- Softens the end of a piston's opening stroke in a pneumatic valve.
- Below: a fixed aluminium cap with a round recess, 28.4 mm in diameter and 1 mm deep.
- Above: a flat 41 mm piston, which must come to rest 2 mm above the cap's rim. In its centre a 10 mm screw head stands 1 mm proud, inside an 11 mm counterbore.
- Push at the end of the stroke: up to 680 N at 6 bar.
- Dry compressed air, 50 °C in use. During a bake it may approach 100 °C, at rest.
- 800 pieces a year.

The piston must meet rubber first, and its screw head must meet nothing. A flat ring does both, so the bumper is cut from 3 mm polyurethane sheet. The sheet gives it an even thickness, and with it an even stop.

It is glued in the 1 mm recess and stands 2 mm above the rim. The 12 mm bore clears the 10 mm screw head, which reaches 1 mm into it and still has 2 mm below it. The outside is 28 mm, leaving 0.2 mm all round in the recess.

The ring's area is 503 mm², so 680 N loads it to about 1.4 MPa, moderate for this rubber. The soak during a bake is the doubtful point: set and adhesion at that temperature have to be tested.

CAD program (FreeCAD, mm):

```python
"""Bumper."""

import FreeCAD as App
import Part
from FreeCAD import Vector

BUMPER_D = 28
BUMPER_BORE = 12
BUMPER_T = 3

outer = Part.makeCylinder(BUMPER_D / 2, BUMPER_T)
inner = Part.makeCylinder(BUMPER_BORE / 2, BUMPER_T)

result = outer.cut(inner)
Part.show(result)
```
